This piece joins two servos of a desktop arm: one turns it, the other swings the arm. Datum: turning axis, bench z = 0, x forward.

Yaw servo, shaft down: case x −5.8 to 16.5, y ±5.9, top z 32.2; upper ear faces z 16.2; lead out at the rear, z 27.7.

Shoulder servo, shaft toward +y at x 10.7, z 39.5: case x −5.8 to 16.5, y −10 to 12.3, z 33.6 to 45.4; ears from y 6; lead out at the front, y −5.5.

All ear holes are at x −8.55 and 19.25, for 2 mm self-tapping screws.

From −y a 4.6 mm pin enters on the shoulder axis. Its full diameter ends at y −15.2 in a 118° point, its 1.7 mm screw at y −10.9. The arm's eye ends at y −19.5. Above and behind, a crossbar sweeps past 24.1 mm from the shoulder axis. Three flat leads, 3.3 by 1.1 mm, run down between it and this piece, from y −8.5 to 5.7.

Torque reaches 0.18 N m. Fifty a year.

Two servos at right angles, 1.4 mm apart, call for one block with two pockets. Printing in PLA makes it in one piece. It lies on its −y wall, so both pockets open upward on the printer. The yaw servo's housing then starts 9.5 mm above the bed and juts out 16.2 mm, so it needs support, as does the end wall over the shoulder lead's notch, which juts out 8.3 mm.

The yaw servo slides in from +y, with a rear slot open to the same side, so its lead can stay on. The shoulder servo drops into a tray from above, its lead in a front notch 7 mm wide. Both have 0.2 mm of room a side, and 1 mm of floor remains between them.

End walls 5.8 mm thick take the ear screws in pilot holes of 1.6 mm, 7 mm deep. The pin's side wall is 3.2 mm thick, too thin for socket and screw together, so a cone behind it adds 4.2 mm. The socket is drilled to 4.7 mm.

The tray's top rear corner is 23.3 mm from the shoulder axis, which clears the crossbar by 0.8 mm. That is too little for the leads, so from y −9 on a 4 mm bevel takes the corner off. There the tray reaches 22.6 mm from the axis, which leaves 1.5 mm for leads 1.1 mm thick.

The part in FreeCAD (millimetres):

```python
"""Turret."""

import FreeCAD as App
import Part
from FreeCAD import Vector

SERVO_W = 11.8
SERVO_NOSE, SERVO_TAIL = 5.8, 16.5  # shaft to the output end and to the motor end
SERVO_MID = (SERVO_TAIL - SERVO_NOSE) / 2
CAP_H = 4.5
TOWER_H = 26.2
EAR_Z = 16
EAR_PITCH = 27.8
EAR_HOLES = (SERVO_MID - EAR_PITCH / 2, SERVO_MID + EAR_PITCH / 2)
EAR_PILOT, EAR_PILOT_DEPTH = 1.6, 7
PIN_PILOT, PIN_PILOT_DEPTH = 1.35, 5.5
POCKET_PLAY = 0.2
END_PLAY = 0.3
SOCKET_PLAY = 0.05
LEAD_IN = 0.3
PIN_D = 4.6
PIN_L = 8.9
POINT = 0.3  # length of a 118 degree drill point, in diameters; the pin ends in this cone, and its screw draws it to the middle of the socket
SOCKET_D = PIN_D + 2 * SOCKET_PLAY
BASE_T = 5
FRAME_H, END_WALL = 12.2, 5.8
FRAME_NEAR, FRAME_INNER, FRAME_SEAT = -16.8, -13.6, 7.2  # y from ARM_Y, the arm's middle: near (-y) wall outside and inside; the ears' seat
POCKET_X0, POCKET_X1 = -SERVO_NOSE - POCKET_PLAY, SERVO_TAIL + POCKET_PLAY
POCKET_HALF = SERVO_W / 2 + POCKET_PLAY
FRAME_X0, FRAME_X1 = POCKET_X0 - END_WALL, POCKET_X1 + END_WALL
SERVO_Y = FRAME_SEAT - EAR_Z
NOTCH_W, NOTCH_PAST = 7, 2.2  # for the lead
BOSS_D, BOSS_TIP_D, BOSS_H = 11.4, 5, 4.2  # behind the pin's socket
YAW_GAP = 1  # gear tower to base
YAW_Z = BASE_T + YAW_GAP + TOWER_H
SHOULDER_X, SHOULDER_Z, ARM_Y = 2 * SERVO_MID, 39.5, -1.2
HOUSING_W, TRAY_CORNER = 17, 2.5
WINDOW_X0, WINDOW_Z0 = -2, 22
SLOT_W, SLOT_H = 5.4, 3.8
REAR_BEVEL, REAR_BEVEL_Y = 4, -9  # room for the leads when the arm leans back
FORK_W = 45.2
PIN_Y = -FORK_W / 2 - END_PLAY


def span(x0, x1, y0, y1, z0, z1):
    return Part.makeBox(x1 - x0, y1 - y0, z1 - z0, Vector(x0, y0, z0))


def prism(points, direction):
    return Part.Face(Part.makePolygon(points + points[:1])).extrude(direction)


def pocket(y0, y1, z0, z1):
    """A servo's pocket, with a lead-in at its mouth at y1."""
    return prism([
        Vector(POCKET_X0, y0, z0),
        Vector(POCKET_X1, y0, z0),
        Vector(POCKET_X1, y1 - LEAD_IN, z0),
        Vector(POCKET_X1 + LEAD_IN, y1, z0),
        Vector(POCKET_X0 - LEAD_IN, y1, z0),
        Vector(POCKET_X0, y1 - LEAD_IN, z0),
    ], Vector(0, 0, z1 - z0))


def pilot(d, depth, start, way):
    """A blind hole from start along the unit vector way, with its drill's point."""
    bore = Part.makeCylinder(d / 2, depth, start, way)
    return bore.fuse(Part.makeCone(d / 2, 0, POINT * d, start + way * depth, way))


def pin_socket(depth, start, way):
    """The seat of a pivot pin from start along the unit vector way: lead-in, socket, conical floor and the screw's pilot hole."""
    r = SOCKET_D / 2
    lead_in = Part.makeCone(r + LEAD_IN, r, LEAD_IN, start, way)
    socket = pilot(SOCKET_D, depth - LEAD_IN, start + way * LEAD_IN, way)
    return lead_in.fuse(socket).fuse(pilot(PIN_PILOT, depth + PIN_PILOT_DEPTH, start, way))


PIN_SEAT = PIN_L - POINT * (SOCKET_D - PIN_D)
SIDE_SOCKET = PIN_Y + PIN_SEAT - FRAME_NEAR

seat, roof = YAW_Z - EAR_Z, YAW_Z + POCKET_PLAY
floor, top = SHOULDER_Z - FRAME_H / 2, SHOULDER_Z + FRAME_H / 2
half, lead_y, slot_z = HOUSING_W / 2, ARM_Y + SERVO_Y + CAP_H, YAW_Z - CAP_H

# the shoulder servo's tray on the yaw servo's housing
near = ARM_Y + FRAME_NEAR
tray = span(FRAME_X0, FRAME_X1, near, ARM_Y + FRAME_SEAT, roof, top)
corners = [e for e in tray.Edges
           if abs(e.CenterOfMass.y - near) < 0.01 and abs(e.CenterOfMass.z - (roof + top) / 2) < 0.01]
tray = tray.makeFillet(TRAY_CORNER, corners)
turret = tray.fuse(span(FRAME_X0, FRAME_X1, -half, half, seat, floor)).removeSplitter()
turret = turret.cut(pocket(ARM_Y + FRAME_INNER, ARM_Y + FRAME_SEAT, floor, top))
turret = turret.cut(span(POCKET_X1, FRAME_X1, lead_y - NOTCH_W / 2, lead_y + NOTCH_W / 2, SHOULDER_Z - NOTCH_PAST, top))

# the yaw servo slides in from the far side, its lead in the rear slot
turret = turret.cut(pocket(-POCKET_HALF, half, seat, roof))
turret = turret.cut(span(FRAME_X0, POCKET_X0, -SLOT_W / 2, half, slot_z - SLOT_H / 2, slot_z + SLOT_H / 2))

# front slot and side window
turret = turret.cut(span(POCKET_X1, FRAME_X1, -SLOT_W / 2, SLOT_W / 2, slot_z - SLOT_H / 2, slot_z + SLOT_H / 2))
turret = turret.cut(span(WINDOW_X0, POCKET_X1, -half, -POCKET_HALF, WINDOW_Z0, roof))

# the bevel that the leads lie on
turret = turret.cut(prism([
    Vector(FRAME_X0, REAR_BEVEL_Y, top),
    Vector(FRAME_X0 + REAR_BEVEL, REAR_BEVEL_Y, top),
    Vector(FRAME_X0, REAR_BEVEL_Y, top - REAR_BEVEL),
], Vector(0, half - REAR_BEVEL_Y, 0)))

# the shoulder pin's boss and socket
boss = Part.makeCone(BOSS_D / 2, BOSS_TIP_D / 2, BOSS_H,
                     Vector(SHOULDER_X, ARM_Y + FRAME_INNER, SHOULDER_Z), Vector(0, 1, 0))
turret = turret.fuse(boss).removeSplitter()
turret = turret.cut(pin_socket(SIDE_SOCKET, Vector(SHOULDER_X, near, SHOULDER_Z), Vector(0, 1, 0)))

# pilot holes of the ear screws
for x in EAR_HOLES:
    turret = turret.cut(pilot(EAR_PILOT, EAR_PILOT_DEPTH,
                              Vector(SHOULDER_X - x, ARM_Y + FRAME_SEAT, SHOULDER_Z), Vector(0, -1, 0)))
    turret = turret.cut(pilot(EAR_PILOT, EAR_PILOT_DEPTH, Vector(x, 0, seat), Vector(0, 0, 1)))

result = turret.removeSplitter()
Part.show(result)
```
